A robot on rubber tyres has to be bonded to the overhead conductor that it rides on, and this part holds the bonding brush and carries the current to the chassis. Measured inboard from the conductor's centre line, the chassis plate's edge is at 58 mm, with M3 threads at 70 and 82; the plate is anodised, and only its threads are left bare; the plate's top is 32 above the conductor's top. A drive belt runs over the gap from 46.5 to 56.5 inboard, 4.8 above the plate's top. The brush has an aluminium back, 46 long across the conductor, 8 wide and 10 high, with M3 threads in its top at ±15, and bristles 33 long that should bend on the conductor. The drag is a few newtons, in all weathers; ten a year.

The arm has to conduct, reach out 58 mm and slip under a belt. A flat strip of 5052-H32 does all three: 3 mm thick, it lies on the plate and leaves 1.8 mm below the belt. At 20 mm wide it bends only about 0.04 mm per newton at the brush.

With the brush screwed against its underside, the bristle tips would hang 43 mm below the plate's top. The conductor is 32 below, so the bristles bend by 11 mm and keep touching as they wear.

The strip is 111 mm long with 3 mm corner radii and four 3.4 mm holes, two for the chassis and two for the brush. It needs no bend, so it is laser-cut and tumbled, nothing more. I leave it bare, because anodising would insulate it. The plate's face is anodised, so the current passes through the two chassis screws into the bare threads.

CAD program (FreeCAD, mm):

```python
"""Brush arm. Left bare, so that it conducts; it holds the bonding brush over the conductor.

y = 0 is the conductor's centre line, with inboard toward -y; z = 0 is the chassis plate's top.
BRUSH_ARM_SCREW_Y counts from the robot's middle, 200 inboard of the conductor.
"""

import math

import FreeCAD as App
import Part
from FreeCAD import Vector

TRACK = 400
CLEAR = {2: 2.4, 2.5: 2.9, 3: 3.4, 4: 4.5, 5: 5.5, 6: 6.6}
BRUSH_X, BRUSH_ARM, BRUSH_ARM_SCREW_Y, BRUSH_SCREW_Y = -60, (20, 3), (118, 130), 15
BRUSH_BACK = (8, 46, 10)
Z = Vector(0, 0, 1)
SIDES = (-1, 1)


def level(points, z):
    return [Vector(x, y, z) for x, y in points]


def holes(body, places, d, depth):
    return body.cut([Part.makeCylinder(d / 2, depth, p, -Z) for p in places])


def pocket(x0, x1, y0, y1, floor, radius):
    """A rectangle with rounded corners, at the height floor; here the strip's outline."""
    centres = level([(x1 - radius, y1 - radius), (x0 + radius, y1 - radius),
                     (x0 + radius, y0 + radius), (x1 - radius, y0 + radius)], floor)
    arcs = [Part.Arc(Part.Circle(c, Z, radius), i * math.pi / 2, (i + 1) * math.pi / 2)
            for i, c in enumerate(centres)]
    edges = []
    for i, arc in enumerate(arcs):
        following = arcs[(i + 1) % 4]
        edges += [arc.toShape(), Part.LineSegment(arc.EndPoint, following.StartPoint).toShape()]
    return Part.Face(Part.Wire(edges))


BRUSH_ARM_HOLES, BRUSH_HOLES = [(BRUSH_X, y) for y in BRUSH_ARM_SCREW_Y], [(BRUSH_X, TRACK / 2 + s * BRUSH_SCREW_Y) for s in SIDES]

width, thick = BRUSH_ARM
arm = pocket(-width / 2, width / 2, BRUSH_ARM_SCREW_Y[0] - 6 - TRACK / 2, BRUSH_BACK[1] / 2, 0, 3).extrude(Z * thick)
arm = holes(arm, level([(0, y - TRACK / 2) for _, y in BRUSH_ARM_HOLES + BRUSH_HOLES], thick), CLEAR[3], thick)

result = arm
Part.show(result)
```
